- Carries the ball screw and belt motor of a robot's vertical axis, under a frame.
- Datum: screw axis x = 0, y = 0; frame's foot face z = 0.
- Frame: M4 threads at x = -51 and 30.5, y = ±8.5; foot 28 mm wide; an upright begins at x = 40.
- Screw: 6 mm journal in two 686 bearings (13 mm outside, 5 mm wide), shoulder at z = 0. Axial load 300 N at peak.
- Motor above the plate at x = -30.6: 26 mm in diameter, 11 mm pilot, two M3 on 19 mm across y, shaft 20 mm long. The belt needs about 1 mm of adjustment each way.
- Pulleys: 13.5 mm long, tops at z = -16.
- M3 floor posts below at x = -51 and 22, y = 0. Rubber buffer with 3 mm stem on top at x = 17, y = -9.
- 100 a year.

The bearings set the thickness: two seats of 5 mm with a 1.5 mm rib between them make 11.5 mm. The rib locates both outer rings, and the seats are bored from both faces, the second set-up indicated on the through bore.

From the top face the motor's shaft would reach only 4 mm into its pulley. I sink the motor 7.5 mm, which leaves a 4 mm web under it and 11.5 mm of shaft in the pulley. Pilot and screws sit in slots 2 mm longer than wide, to tighten the belt. Their middle lies on the motor's axis, at x = -30.6, which gives the belt its 1 mm each way; only 0.3 mm nearer the screw, they would let the motor out by 0.7 mm, 0.3 mm less than the belt needs. More than 0.5 mm out, the motor would meet the lead clip on the frame's leg, so I ask the frame's designer to sink that clip's seat 1 mm into the leg.

That web is the weak place. With 300 N on the screw it carries 2.4 N m at the slots, where 10.1 mm of width remains: 89 MPa, which 6061-T6 bears.

Four M4 screws from below, their heads partly sunk, hold the plate to the frame. It is milled from bar, as wide as the foot.

CAD program (CadQuery, mm):

```python
"""Drive plate. Here the screw's axis is at x = 116 and the frame's foot face at z = -23; the brief puts both at 0."""

import cadquery as cq

BODY_X = (60, 194)
FRAME_W = 28
FRAME_POST = (156, 165)
FRAME_FOOT_Z = -23
THRUST_T = 11.5  # a pair of 686 bearings and the rib between them
LIFT_X = 116
BUFFER_AT = (133, -9)
BELT_C = 30.58
LIFT_MOTOR_X, LIFT_MOTOR_Z = LIFT_X - BELT_C, -30.5
LIFT_MOTOR_PCD = 19
LIFT_MOTOR_PILOT = 11
FLOOR_POSTS_X = (65, 138)
CLEARANCE = {2: 2.4, 3: 3.4, 4: 4.5, 5: 5.5, 6: 6.6}
CAP_HEADS = {2: (3.8, 1.5), 3: (5.5, 2.5), 4: (7, 3), 5: (8.5, 4), 6: (10, 5)}  # head, key
BEARINGS = {"686": (6, 13, 5, 8.2), "688": (8, 16, 5, 10.6), "698": (8, 19, 6, 11.5)}  # bore, outside, width, inner ring
BEARING_W = 5
BEARING_SEATS = {size: outside - 0.01 for size, (_, outside, _, _) in BEARINGS.items()}  # N7: the outer rings are pressed in
BUFFER_STEM = 3
LEAD_IN = 0.3
SIDES = (1, -1)

DRIVE_PLATE_SCREWS = [(x, side * 8.5) for x in (FLOOR_POSTS_X[0], 146.5) for side in SIDES]

z0 = FRAME_FOOT_Z - THRUST_T
plate = cq.Workplane("XY", origin=(BODY_X[0], 0, z0)).box(
    FRAME_POST[0] - 5 - BODY_X[0], FRAME_W, THRUST_T, centered=(False, True, False)
)

# Seats for the two bearings behind the ball screw's shoulder, with a lead-in
plate = (
    plate.faces(">Z").workplane(origin=(LIFT_X, 0, 0))
    .cboreHole(11, BEARING_SEATS["686"], BEARING_W)
    .faces("<Z").workplane(origin=(LIFT_X, 0, 0))
    .hole(BEARING_SEATS["686"], BEARING_W)
    .faces("<Z or >Z").edges("%CIRCLE").chamfer(LEAD_IN)
)

motor_recess = cq.Workplane("XY", origin=(LIFT_MOTOR_X - 14.5, 0, LIFT_MOTOR_Z)).box(
    29.5, 2 * FRAME_W, FRAME_FOOT_Z - LIFT_MOTOR_Z, centered=(False, True, False)
)
plate = plate.cut(motor_recess)

plate = (
    plate.faces(">Z").workplane(origin=(0, 0, 0))
    # slots, to tighten the belt
    .pushPoints([(LIFT_MOTOR_X, 0)])
    .slot2D(2 + LIFT_MOTOR_PILOT + 0.1, LIFT_MOTOR_PILOT + 0.1)
    .pushPoints([(LIFT_MOTOR_X, side * LIFT_MOTOR_PCD / 2) for side in SIDES])
    .slot2D(2 + CLEARANCE[3], CLEARANCE[3])
    .cutThruAll()
    .pushPoints([BUFFER_AT])
    .circle((BUFFER_STEM + 0.1) / 2)
    .cutBlind(-5)
)

plate = (
    plate.faces("<Z").workplane(origin=(0, 0, 0))
    .pushPoints(DRIVE_PLATE_SCREWS)
    .cboreHole(CLEARANCE[4], CAP_HEADS[4][0] + 1, 3)
    .pushPoints([(x, 0) for x in FLOOR_POSTS_X])
    .hole(3)
)

result = plate
```
